One row of 14 battery cells needs its voltages and two temperatures carried to a plug: 19 lines in all. Datum: the row's centre, x along the row, y outward.

- Busbar edges face the row's centreline at y = ±39.5 mm. At +y, seven bars 88 mm long, centred from x = -312 mm at 104 mm pitch. At -y, six more from x = -260 mm, one 38 mm wide at -338 mm, and one from 315 to 352 mm.
- Each bar is reached by a soldered metal tab 10 mm wide. Two taps also carry a 0805 thermistor in a 17 × 12 mm frame.
- Bars shift up to 0.65 mm along x against the circuit.
- Vents, 28 × 15 mm, at 52 mm pitch from x = -338 mm, must blow upward.
- A 24-way header with five 0.9 mm pegs sits at x = -486 mm, y = 26 mm, under a 52 × 30 mm plate. Rivets of 4.8 mm at (-476, 47.5) and (-469, 4.5).
- Nothing is folded.

Since nothing folds, thin FR4 does the work of a dearer polyimide film. At 0.2 mm it is still flexible. The circuit maker etches it and cuts the outline.

The trunk is 39 mm wide and runs down the row's centreline, over the vents. A cross of 3 mm slots, 30 × 11 mm overall, lets each vent push the material up in flaps, and 14 mm of trunk remains on either side for the lines, less where a pin hole lies beside a slot.

Fifteen lands, 18 × 13 mm, stand 28 mm off the centreline. That leaves 5 mm to the bars for the tabs to climb, and the thermistor frame fits on a land. Only 2 mm separates land and trunk, too short a neck for 0.65 mm of movement, so each land hangs on an S-shaped arm 6.5 mm wide, with 0.9 mm fillets at its corners.

The tail steps 26 mm outward to the plug and widens to 52 mm to match the plate. It has 5 mm rivet holes and 1.2 mm peg holes. Six 4 mm holes in the trunk take fixture pins.

The part in FreeCAD (millimetres):

```python
"""Far circuit."""

import FreeCAD as App
import Part
from FreeCAD import Vector

CELLS = 14
PITCH = 52
FAR, NEAR = 1, -1
CELL_X = [(i - (CELLS - 1) / 2) * PITCH for i in range(CELLS)]
OUTER_X = [x + PITCH / 2 for x in CELL_X[::2]]
INNER_X = [x + PITCH / 2 for x in CELL_X[1:-1:2]]
FPC_T = 0.2
TRUNK_W, TRUNK_END, TAIL_END, TAIL_R = 39, 356, -486, 4
JOG, JOG_FROM, JOG_TO = 26, -388, -416
VENT_L, VENT_W, VENT_SLOT = 30, 11, 3
LOCATOR_X, LOCATOR_Y, LOCATOR_D = (-285, -33, 292), 9.5, 4
LAND_L, LAND_W, LAND_Y = 18, 13, 28
ARM_W, KNEE_X, ROOT_X, BRANCH_R = 6.5, 23, 39, 0.9
TAP_X = 22  # from the middle of a series busbar
CROSS_TAP_X, BAR_TAP_X = CELL_X[0] - 4, CELL_X[-1] - 8
FAR_TAPS = ([(x - TAP_X, 1, 1, x == OUTER_X[1]) for x in OUTER_X]
            + [(x + TAP_X, -1, 1, False) for x in INNER_X[:-1]] + [(INNER_X[-1] - TAP_X, -1, 1, False)]
            + [(CROSS_TAP_X, -1, 1, False), (BAR_TAP_X, -1, -1, True)])
NEAR_TAPS = ([(x + TAP_X, -1, 1, False) for x in OUTER_X[:-1]] + [(OUTER_X[-1] - TAP_X, -1, 1, True)]
             + [(x - TAP_X, 1, 1, x == INNER_X[1]) for x in INNER_X]
             + [(CROSS_TAP_X, 1, 1, False), (BAR_TAP_X, 1, -1, False)])
TAPS = {FAR: FAR_TAPS, NEAR: NEAR_TAPS}
STIFFENER_L, STIFFENER_W, STIFFENER_R = 30, 52, 4
RIVET_D, RIVETS = 5, [(10, 21.5), (17, -21.5)]  # for rivets of 4.8
PEG_HOLE = 1.2
PEGS = [(7, 15), (10, 15), (8.5, 0), (7, -15), (10, -15)]


def patch(x0, x1, y0, y1, r):
    """A plate between two x and two y, with corners of radius r."""
    box = Part.makeBox(abs(x1 - x0), abs(y1 - y0), FPC_T, Vector(min(x0, x1), min(y0, y1), 0))
    return box.makeFillet(r, [e for e in box.Edges if e.BoundBox.ZLength > FPC_T / 2])


def slot(x0, x1):
    """A slot along x with round ends, between two x."""
    r = VENT_SLOT / 2
    a, b = x0 + r, x1 - r
    wire = Part.Wire([
        Part.LineSegment(Vector(a, -r, 0), Vector(b, -r, 0)).toShape(),
        Part.Arc(Vector(b, -r, 0), Vector(x1, 0, 0), Vector(b, r, 0)).toShape(),
        Part.LineSegment(Vector(b, r, 0), Vector(a, r, 0)).toShape(),
        Part.Arc(Vector(a, r, 0), Vector(x0, 0, 0), Vector(a, -r, 0)).toShape(),
    ])
    return Part.Face(wire).extrude(Vector(0, 0, FPC_T))


def round_corners(wire, r):
    """The wire with an arc of radius r at each square corner between straight edges."""
    lines = [[v.Point for v in e.Vertexes] for e in wire.Edges if isinstance(e.Curve, Part.Line)]
    edges = [e for e in wire.Edges if not isinstance(e.Curve, Part.Line)]
    for p in [v.Point for v in wire.Vertexes]:
        met = [(line, k) for line in lines for k in (0, 1) if line[k].distanceToPoint(p) < 1e-4]
        if len(met) != 2:
            continue
        (line1, k1), (line2, k2) = met
        u = (line1[1 - k1] - p).normalize()
        v = (line2[1 - k2] - p).normalize()
        if abs(u.dot(v)) < 0.5:
            middle = p + (u + v) * r - (u + v).normalize() * r
            line1[k1], line2[k2] = p + u * r, p + v * r
            edges.append(Part.Arc(line1[k1], middle, line2[k2]).toShape())
    edges += [Part.LineSegment(a, b).toShape() for a, b in lines]
    return Part.Wire(Part.sortEdges(edges)[0])


def branch_outline():
    """Corners of a land with the S-shaped arm that joins it to the trunk."""
    low, high, half = LAND_Y - LAND_W / 2, LAND_Y + LAND_W / 2, ARM_W / 2
    return [(-LAND_L / 2, low), (KNEE_X + half, low), (KNEE_X + half, high - ARM_W), (ROOT_X - half, high - ARM_W),
            (ROOT_X - half, 0), (ROOT_X + half, 0), (ROOT_X + half, high), (KNEE_X - half, high),
            (KNEE_X - half, low + ARM_W), (LAND_L / 2, low + ARM_W), (LAND_L / 2, high), (-LAND_L / 2, high)]


def circuit_outline(row):
    """Wires around the circuit and its vents."""
    edge, tail = row * TRUNK_W / 2, row * JOG
    trunk = patch(JOG_TO, TRUNK_END, -edge, edge, TAIL_R)
    parts = [
        patch(TAIL_END, JOG_FROM, tail - edge, tail + edge, TAIL_R),
        patch(TAIL_END, TAIL_END + STIFFENER_L, tail - STIFFENER_W / 2, tail + STIFFENER_W / 2, STIFFENER_R),
    ]
    for x, side, way, _ in TAPS[row]:
        points = [Vector(x + way * u, side * v, 0) for u, v in branch_outline()][::side * way]
        parts.append(Part.Face(Part.makePolygon(points + points[:1])).extrude(Vector(0, 0, FPC_T)))
    s = trunk.multiFuse(parts).removeSplitter()

    vents = []
    for x in CELL_X:  # a cross over each cell's vent; the last runs out
        end = TRUNK_END + VENT_SLOT if x == CELL_X[-1] else x + VENT_L / 2
        vents.append(slot(x - VENT_L / 2, end))
        across = slot(-VENT_W / 2, VENT_W / 2).rotated(Vector(0, 0, 0), Vector(0, 0, 1), 90)
        vents.append(across.translated(Vector(x, 0, 0)))
    s = s.cut(vents).removeSplitter()

    bottom = [f for f in s.Faces if f.BoundBox.ZMax < FPC_T / 2]
    return [round_corners(w, BRANCH_R) for f in bottom for w in f.Wires]


def hole(x, y, d):
    return Part.Wire(Part.makeCircle(d / 2, Vector(x, y, 0)))


row = FAR

wires = circuit_outline(row)
wires += [hole(x, y, LOCATOR_D) for x in LOCATOR_X for y in (-LOCATOR_Y, LOCATOR_Y)]
wires += [hole(TAIL_END + x, row * JOG + y, RIVET_D) for x, y in RIVETS]
wires += [hole(TAIL_END + x, row * JOG + y, PEG_HOLE) for x, y in PEGS]

result = Part.makeFace(wires, "Part::FaceMakerBullseye").extrude(Vector(0, 0, FPC_T)).removeSplitter()
Part.show(result)
```
